On each of a camera's two axes, an optical switch travels round a fixed, thin steel flag, which passes through its slot and marks the home position. The flag sits on a 15 mm shaft beside a worm wheel, and its plane lies 6 mm beyond the end of the wheel's 28 mm hub. An M15 × 1 nut with an outside diameter of 25 mm, coned to 20 mm at the face that bears, clamps flag and wheel together along the shaft. The switch's lower jaw reaches to 18 mm from the shaft's axis in that 6 mm gap. The space is sealed and lightly greased. What is wanted is the piece between hub and flag, 240 times a year.

The flag's place is set by the switch, so the gap of 6 mm has to be filled by something that also passes on the nut's clamping force. A turned ring does this. It is drilled, bored and parted off from free-cutting bar, then blackened.

Its bore of 15.1 mm slides over the shaft. The outside is 24 mm, more than the nut's bearing face of 20 mm, so the thin flag is backed wherever the nut presses and stays flat. This also keeps the ring 6 mm clear of the switch's jaw. Both faces must be parallel, or the flag would stand askew in the switch's slot. All edges have 0.3 mm chamfers, so no burr can hold the ring off the hub. It carries no torque and needs no keyway.

The part in build123d (millimetres):

```python
"""Flag spacer."""

from build123d import *

GEAR_BORE = 15
FLAG_GAP = 6


def outline(*corners, on=Plane.XY):
    """A polygon; a third number rounds that corner."""
    with BuildSketch(on) as sketch:
        with BuildLine():
            Polyline(*[c[:2] for c in corners], close=True)
        make_face()
        for x, y, *radius in corners:
            if radius and radius[0]:
                fillet(sketch.vertices().sort_by_distance((x, y, 0))[0], radius[0])
    return sketch.sketch


def half_section(*corners):
    """Half the section of a turned piece, as (diameter, z); a third number chamfers that corner."""
    points, spots = [Vector(d / 2, z) for d, z, *_ in corners], []
    for k, (here, corner) in enumerate(zip(points, corners)):
        sides = (points[k - 1], points[(k + 1) % len(points)]) if len(corner) > 2 else ()
        spots += [here + (other - here).normalized() * corner[2] for other in sides] or [here]
    return outline(*[(p.X, p.Y) for p in spots], on=Plane.XZ)


def ring_section(bore, d, length, edge=0.3):
    return half_section((bore, 0, edge), (d, 0, edge), (d, length, edge), (bore, length, edge))


with BuildPart() as spacer:
    revolve(ring_section(GEAR_BORE + 0.1, 24, FLAG_GAP), Axis.Z)

result = spacer.part
```
